This shaft joins a grab's frame to the motor that turns it, and passes two oil lines at 320 bar. Heights are from the frame's top, angles from x.

- Frame: 160 mm opening; eight M20 screws on a 270 circle from 0°, reaching up 28.6.
- Guard ring: 436 across, bore 353, seated at 32; eight M16 on a 388 circle from 17°.
- Bearings: bore 200, from 35 to 147, then an M200 x 3 nut 16 high.
- Fixed housing: bore 90 from 164 to 218, with seals at 171, 191 and 211 and oil grooves at 181 and 201.
- Rotor: 66 mm square hole, corners R11, from 218 to 256, turned 17°.
- Hoses: two G3/4 fittings from below, at y ±35.
- Eighteen M16 cap screws must pass upward at radius 160, at −73° plus and minus 8, 48, 69, 81, 99, 111, 130, 148 and 169°.

Torque 4,400 N m, tilt 63 kN m at height 35. 150 yearly.

Flange, hub, swivel and drive are one piece, because a joint between them would have to carry tilt or torque, or seal 320 bar. The diameters step from 436 to 66 mm, so a drop forging in 42CrMo4 saves much turning.

At the hub's root 63 kN m on 200 mm gives about 80 MPa. A 2.5 mm fillet there stays inside the bearing's own corner. The square measures 65.7 mm, so the rotor floats on it; 4,400 N m shear it with under 80 MPa.

The swivel part is 89.5 mm across, induction hardened under the seals and ground true with the bearing seat. Two 20 mm bores slant inward from the hose ports and meet 11 mm cross holes at the grooves. Those holes have chamfered mouths, since the seals pass over them in assembly.

Eighteen 25 mm holes in the flange let the 24 mm screw heads through. Below, a 3 mm spigot centres the shaft in the frame's opening.

The model, in CadQuery:

```python
"""Rotator shaft."""

import math
import cadquery as cq


class Thread:
    def __init__(self, d, pitch, core, clear):  # major diameter, pitch, tap drill, clearance hole
        self.d, self.pitch, self.core, self.clear = d, pitch, core, clear


M16 = Thread(16, 2, 14, 17.5)
M20 = Thread(20, 2.5, 17.5, 22)
G34 = Thread(26.441, 1.814, 24.5, 28)
LEAD = 1  # lead-in chamfer of bores, spigots and seats


def polar(r, angle):
    return r * math.cos(math.radians(angle)), r * math.sin(math.radians(angle))


TOP_HOLE_D = 160
MOUNT_PCD = 270
MOUNT_N = 8
OIL_D = 11
PORT_SIDE = -73  # where the fixed housing's own oil ports face; its cap screws are set out from here
FLANGE_D, FLANGE_TOP, PILOT_H = 436, 32, 3
RING_PCD = 388
RING_N = 8
RING_TURN = PORT_SIDE + 90
HOUSING_TOP = 218
PORT_TAP = 17
SPIGOT_H, SPIGOT_PLAY, RING_THROAT_D = 3, 0.15, 353  # the scalloped ring guards the bearings and carries no load
DECK = FLANGE_TOP + SPIGOT_H
BEARING_D = 200
BEARING_B = 51
BEARING_GAP = 10
HUB_FILLET = 2.5
BEARING_MID = DECK + BEARING_B + BEARING_GAP / 2
BEARING_TOP = BEARING_MID + BEARING_GAP / 2 + BEARING_B
HUB_RELIEF_D = 195
HUB_RELIEF_W = 6
RETAINER_T = 16
SWIVEL_D = 90
SWIVEL_PLAY = 0.5
SWIVEL_GROOVES = (201, 181)
SHAFT_PORT_Y = 35
SHAFT_WAY_D = 20
SHAFT_WAY_Y = 20
SQUARE, SQUARE_R, SQUARE_PLAY, SHAFT_TOP = 66, 11, 0.3, 254  # the rotor floats on it
CLAMP_R = 160
CLAMP_ACCESS_D = 25
CLAMP_ANGLES = tuple(side * a for side in (1, -1) for a in (8, 48, 69, 81, 99, 111, 130, 148, 169))


def drilled(start, way, *steps):
    """A stepped hole sunk from start along way, square to X. Each step is (diameter, depth); the last ends in the drill's point."""
    points, top = [(0, 0)], 0
    for d, depth in steps:
        points += [(d / 2, top), (d / 2, depth)]
        top = depth
    points.append((0, top + 0.3 * steps[-1][0]))
    x_dir = cq.Vector(1, 0, 0)
    plane = cq.Plane(origin=start, xDir=x_dir, normal=x_dir.cross(cq.Vector(way)))
    return cq.Workplane(plane).polyline(points).close().revolve(360, (0, 0, 0), (0, 1, 0))


def tapped(thread, depth):
    """The steps of a blind tapped hole."""
    return (thread.d, depth), (thread.core, depth + 3 * thread.pitch)


PILOT_R, SPIGOT_R, SWIVEL_R, HUB_R = (TOP_HOLE_D - SPIGOT_PLAY) / 2, (RING_THROAT_D - SPIGOT_PLAY) / 2, (SWIVEL_D - SWIVEL_PLAY) / 2, BEARING_D / 2
HUB_TOP, SQUARE_FOOT = BEARING_TOP + RETAINER_T, HOUSING_TOP - 0.5
FLANGE = [(PILOT_R - LEAD, -PILOT_H), (PILOT_R, LEAD - PILOT_H), (PILOT_R, 0), (FLANGE_D / 2 - LEAD, 0), (FLANGE_D / 2, LEAD),
          (FLANGE_D / 2, FLANGE_TOP - LEAD), (FLANGE_D / 2 - LEAD, FLANGE_TOP), (SPIGOT_R, FLANGE_TOP), (SPIGOT_R, DECK - LEAD / 2), (SPIGOT_R - LEAD / 2, DECK)]
HUB = [(HUB_R, DECK), (HUB_R, BEARING_TOP - HUB_RELIEF_W), (HUB_RELIEF_D / 2, BEARING_TOP - HUB_RELIEF_W),
       (HUB_RELIEF_D / 2, BEARING_TOP), (HUB_R, BEARING_TOP), (HUB_R, HUB_TOP - 2), (HUB_R - 2, HUB_TOP)]
STUB = [(SWIVEL_R, HUB_TOP), (SWIVEL_R, SQUARE_FOOT - 4), (SWIVEL_R - 1.5, SQUARE_FOOT)]
CLAMP_ACCESS = [polar(CLAMP_R, PORT_SIDE + a) for a in CLAMP_ANGLES]


def shaft_way(side, groove_z):
    """Start, direction and length of the bore from a hose's port up to its cross hole."""
    start, end = cq.Vector(0, side * SHAFT_PORT_Y, PORT_TAP - PILOT_H), cq.Vector(0, side * SHAFT_WAY_Y, groove_z + 3)
    return start, (end - start).normalized(), (end - start).Length


# the rotor's drive
drive = (
    cq.Workplane("XY", origin=(0, 0, SQUARE_FOOT))
    .rect(SQUARE - SQUARE_PLAY, SQUARE - SQUARE_PLAY)
    .extrude(SHAFT_TOP - SQUARE_FOOT)
    .edges("|Z")
    .fillet(SQUARE_R - SQUARE_PLAY / 2)
    .faces(">Z")
    .edges()
    .chamfer(LEAD)
    .rotate((0, 0, 0), (0, 0, 1), RING_TURN)
)

part = (
    cq.Workplane("XZ")
    .polyline([(0, -PILOT_H), *FLANGE, *HUB, *STUB, (0, SQUARE_FOOT)])
    .close()
    .revolve(360, (0, 0, 0), (0, 1, 0))
    .edges("%CIRCLE")
    .filter(lambda e: abs(e.radius() - HUB_R) < 1e-4 and abs(e.Center().z - DECK) < 1e-4)
    .fillet(HUB_FILLET)
    .union(drive)
)

part = (
    part.copyWorkplane(cq.Workplane("XY", origin=(0, 0, DECK)))
    .polarArray(MOUNT_PCD / 2, 0, 360, MOUNT_N)
    .hole(M20.d)
    .polarArray(RING_PCD / 2, RING_TURN, 360, RING_N)
    .hole(M16.d)
    .pushPoints(CLAMP_ACCESS)  # the clamp screws go in through these, and the frame's top shuts them
    .hole(CLAMP_ACCESS_D)
)

for side, z in zip((1, -1), SWIVEL_GROOVES):  # the jaws' two oil ways, ISO 1179 G3/4
    port = drilled((0, side * SHAFT_PORT_Y, -PILOT_H), (0, 0, 1), *tapped(G34, PORT_TAP))
    start, way, length = shaft_way(side, z)
    bore = drilled(start, way, (SHAFT_WAY_D, length))
    cross = drilled((0, side * SWIVEL_D / 2, z), (0, -side, 0), (OIL_D, SWIVEL_D / 2 - SHAFT_WAY_Y))
    lead = cq.Solid.makeCone(  # the seals pass over this edge
        OIL_D / 2, OIL_D / 2 + LEAD, LEAD,
        cq.Vector(0, side * (SWIVEL_D / 2 - LEAD), z), cq.Vector(0, side, 0),
    )
    part = part.cut(port).cut(bore).cut(cross).cut(cq.Workplane(obj=lead))

result = part
```
